We need 200,000 frames a year for a hanging insect-killing lantern; each admits insects, drains either way up in sun and rain, and keeps a 12 mm finger 5 mm from live wires 20.8 mm off the axis. From its underside (z = 0), a core with top edge at radius 19.4, floor edge at radius 30.7, z = 6 and lugs at radius 37.8 seats at z = 58.7 and seals there on its own 33 x 1.5 mm O-ring, with four 2.2 mm screws at radius 12.5 (45° and every 90°), a 2.6 mm locating hole at (0, -12), an 11.2 x 4.2 mm lead passage at (0, 11.6) and a moulding stub on the axis. At z = 60.5 a cap, radius 28.3 falling to 24.7 over 17 mm, seals on a 53 x 1.5 mm O-ring and pulls with 8 N on four 2.2 mm screws at radius 20 (±35°, ±145°, seats at z = 65.5); a keypad inside its front (-y) needs backing at x = 0 and ±12.4, 2.55 mm inside the cap's surface, and an 88 mm ring turns below.

Sun and ultraviolet together call for ASA, injection moulded with 1.8 mm walls. The guard stands at a radius of 32 to 33 mm. Its 18 slots are 8.3 mm wide at the sill, where a round-ended 12 mm finger sinks only 1.7 mm and stays about 10 mm from the wires. They narrow to 6.4 mm upward, so the core can form them and draw.

The sill leaves 2.2 mm to the core's floor at each slot for water. Two slots at the back run 3.2 mm higher, to the deck's rim, and drain the cage upside down. The deck lies 1 mm beyond its rim, so a rim that ended at radius 24 would keep a ring of water 1 mm deep round the core. The rim's underside (z = 57.7) therefore runs in to radius 20, and its edge meets the deck at radius 19.9. That clears the core's top edge by 0.5 mm, and only this crack stays wet. The rim is 2.8 mm thick, and cools more slowly than the 1.8 mm walls.

The deck carries four screw posts for the cap and a 1.1 mm deep O-ring groove, which gives 27% nominal squeeze. A 2.4 mm dowel keys the core, and a 5 mm hole clears its stub. Three posts back the keypad. Outside, 18 ribs join in pairs into nine lobes that end flush with the ring. With an unbroken wall, each lobe and the flange behind it would hold a pool 3.3 mm deep when the lantern hangs, and the cage would miss the need to drain. So each lobe has a notch 3 mm wide in the middle of its wall, down to the flange at z = 1.3.

The part in CadQuery (millimetres):

```python
"""Cage."""

import cadquery as cq
from math import cos, radians, sin, tan

WALL, CLEAR_WALL = 1.8, 1.6  # this part's walls, and the core's roof, through which the dowel reaches
DRAFT = tan(radians(1))
PILOT_D = 1.75
PILOT_L = 6
CLEAR_D = 2.5
BOSS_D = 4.6
CAP_GLAND = 1.1  # depth of the groove for the cap's O-ring; it is shallow, since deck and cap give between their screws
CAGE_H = 60.5
BODY_R = 44
WAIST_R = 43.3
LOBES, RIB_T, RIB_TOP_T, RIB_TOP_R, RIB_TOP_Z = 9, 2.2, 1.1, 33.6, 55.8
GUARD_R, SHOULDER_R, SHOULDER_Z = 32, 30, 57.5
SLOT_W, SLOT_TOP_W, SLOT_TOP_Z = 8.4, 6.4, 54.5
FLANGE_H, LOBE_H, SILL_Z, DRUM_R = 1.3, 4.6, 8, 39.8
DECK_Z, SILL_UNDER_Z, BORE_R = CAGE_H - WALL, SILL_Z - WALL, DRUM_R - WALL
DRAINS, DRAIN_Z = (70, 110), DECK_Z - 1  # two slots at the back run on to the deck's rim, and drain the lantern as it stands on its cap
LEAD_HOLE, LEAD_SLOT, DOWEL, DOWEL_D = (0, 11.6), (11.2, 4.2), (0, -12), 2.4  # the loom's plug passes the slot; a dowel keys the core
GATE_RELIEF_D = 5  # a hole in the deck, inside the core's O-ring, clears the stub of the core's sprue
CAP_H = 17
CAP_R = 28.3
CAP_TOP_R = 24.7
KEY_W = 9.2
KEY_Z = 8.5
FLANGE_T, POST_X, POST_T, POST_R = 0.9, 12.4, 1.8, 21.2  # three posts on the deck wedge the keypad's flange against the cap
WELL_Z = 5


def polar(r, angle):
    return r * cos(radians(angle)), r * sin(radians(angle))


CAP_SCREWS = [polar(20, a) for a in (35, 145, -145, -35)]
CORE_SCREWS = [polar(12.5, a) for a in (45, 135, 225, 315)]


def turned(*outline, arc=360, start=0):
    """An outline of (r, z) corners turned about Z; a third number rounds that corner."""
    section = cq.Sketch().face(cq.Wire.makePolygon([cq.Vector(*corner[:2]) for corner in outline], close=True))
    for r, z, radius in (corner for corner in outline if len(corner) == 3):
        section = section.vertices(cq.selectors.NearestToPointSelector((r, z, 0))).fillet(radius).reset()
    solid = cq.Workplane("XZ").placeSketch(section).revolve(arc, (0, 0, 0), (0, 1, 0))
    return solid.rotate((0, 0, 0), (0, 0, 1), start)


def drafted(d, tip, root):
    """A boss or core pin of diameter d at its tip, which grows toward its root."""
    return turned((0, tip), (d / 2, tip), (d / 2 + abs(root - tip) * DRAFT, root), (0, root))


def boss(tip, root, depth=PILOT_L):
    """A screw boss with its pilot hole, as (solid, hole)."""
    end = tip + (depth if root > tip else -depth)
    return drafted(BOSS_D, tip, root), turned((0, tip), (PILOT_D / 2, tip), (PILOT_D / 2 - 0.6 * DRAFT * depth, end), (0, end))


def guard_r(z):
    return GUARD_R + (SHOULDER_Z - z) * DRAFT


def cap_r(z):
    return CAP_R + (CAP_TOP_R - CAP_R) * z / CAP_H


def guard_slot(top):
    """A slot through the guard, from the sill up to top."""
    corners = [(-SLOT_W / 2, SILL_UNDER_Z), (SLOT_W / 2, SILL_UNDER_Z), (SLOT_TOP_W / 2, top), (-SLOT_TOP_W / 2, top)]
    window = (
        cq.Sketch()
        .face(cq.Wire.makePolygon([cq.Vector(*corner) for corner in corners], close=True))
        .vertices(">Y")
        .fillet(1.5)
        .reset()
    )
    return cq.Workplane("YZ", origin=(GUARD_R - 4, 0, 0)).placeSketch(window).extrude(6)


pitch = 180 / LOBES
rib = (
    cq.Workplane("YZ", origin=(GUARD_R - 0.5, 0, 0))
    .polyline([(-RIB_T / 2, 0), (RIB_T / 2, 0), (RIB_TOP_T / 2, CAGE_H), (-RIB_TOP_T / 2, CAGE_H)])
    .close()
    .extrude(BODY_R - GUARD_R + 1)
)
inner = BODY_R - WALL
lobe_gap = (  # the U that joins two ribs into a lobe
    cq.Workplane("YZ", origin=(0, 0, LOBE_H + 5))
    .placeSketch(cq.Sketch().rect(13.8, 10).vertices().fillet(2.6).reset())
    .extrude(BODY_R + 2)
)
lobe_notch = (  # drains the lobe, down to the flange; it widens upward to draw
    cq.Workplane("YZ")
    .polyline([(-1.5, FLANGE_H), (1.5, FLANGE_H), (1.6, LOBE_H + 1), (-1.6, LOBE_H + 1)])
    .close()
    .extrude(BODY_R + 2)
)
ribs = (
    turned((inner - 0.1, 0), (BODY_R + 1, 0), (BODY_R + 1, SILL_Z), (inner, SILL_Z), arc=pitch, start=-pitch / 2)
    .cut(lobe_gap)
    .cut(lobe_notch)
    .union(rib.rotate((0, 0, 0), (0, 0, 1), -pitch / 2))
    .union(rib.rotate((0, 0, 0), (0, 0, 1), pitch / 2))
    .intersect(turned((0, 0), (BODY_R, 0), (BODY_R - 0.1, 2.8), (RIB_TOP_R, RIB_TOP_Z, 2), (GUARD_R - 1, SHOULDER_Z + 0.5), (0, SHOULDER_Z + 0.5)))
)

# squeeze the keypad's flange 0.15 as the cap is screwed down
high, back = KEY_Z + KEY_W / 2 + 1, WALL + FLANGE_T - 0.15
posts = (
    cq.Workplane("XZ", origin=(0, 0, high / 2))
    .placeSketch(cq.Sketch().rarray(POST_X, 1, 3, 1).trapezoid(POST_T, high, 89.2).reset())
    .extrude(CAP_R)
    .intersect(turned((POST_R, 0), (CAP_R - back, 0), (cap_r(high) - back, high, 0.5), (POST_R + 0.2, high)))
)

cage = turned((0, SILL_UNDER_Z), (guard_r(SILL_UNDER_Z), SILL_UNDER_Z), (GUARD_R, SHOULDER_Z, 2.5), (SHOULDER_R, CAGE_H, 1.2), (0, CAGE_H))
slot = guard_slot(SLOT_TOP_Z).val()
cage = cage.cut(cq.Workplane().polarArray(0, -90, 360, 2 * LOBES).eachpoint(lambda loc: slot.moved(loc)))
for a in DRAINS:
    cage = cage.cut(guard_slot(DRAIN_Z).rotate((0, 0, 0), (0, 0, 1), a))
cage = cage.union(
    turned((BORE_R - 1, 0), (WAIST_R, 0), (WAIST_R - 0.1, FLANGE_H), (DRUM_R, FLANGE_H), (DRUM_R - 0.15, SILL_Z, 0.8),
           (guard_r(SILL_Z), SILL_Z), (guard_r(SILL_UNDER_Z), SILL_UNDER_Z))  # flange, drum and sill
)
cage = cage.union(cq.Workplane().polarArray(0, -90, 360, LOBES).eachpoint(lambda loc: ribs.val().moved(loc)))
cage = cage.cut(
    turned((0, 0), (BORE_R + 0.3, 0), (BORE_R, 0.6), (BORE_R - 0.1, SILL_UNDER_Z), (guard_r(SILL_UNDER_Z) - WALL, SILL_UNDER_Z),
           (GUARD_R - WALL, DRAIN_Z, 1.2), (20, DRAIN_Z), (19.9, DECK_Z), (0, DECK_Z))  # the rim runs in close to the core, so that no pool stays round it
)
cage = cage.cut(
    turned((CAP_R - 2.2, CAGE_H), (CAP_R - 2.1, CAGE_H - CAP_GLAND), (CAP_R - 0.2, CAGE_H - CAP_GLAND), (CAP_R - 0.1, CAGE_H))  # O-ring groove
)
post, pilot = boss(CAGE_H + WELL_Z, DECK_Z)
for x, y in CAP_SCREWS:
    cage = cage.union(post.translate((x, y, 0))).cut(pilot.translate((x, y, 0)))

deck = cq.Workplane("XY", origin=(0, 0, CAGE_H))
cage = cage.copyWorkplane(deck).pushPoints(CORE_SCREWS).hole(CLEAR_D)
cage = cage.copyWorkplane(deck).pushPoints([(0, 0)]).hole(GATE_RELIEF_D)
cage = cage.union(drafted(DOWEL_D, DECK_Z - CLEAR_WALL, DECK_Z).translate((*DOWEL, 0)))
cage = cage.cut(
    cq.Workplane("XY", origin=(*LEAD_HOLE, CAGE_H))
    .placeSketch(cq.Sketch().rect(*LEAD_SLOT).vertices().fillet(1).reset())
    .extrude(-WALL)
)
cage = cage.union(posts.translate((0, 0, CAGE_H)))

result = cage
```
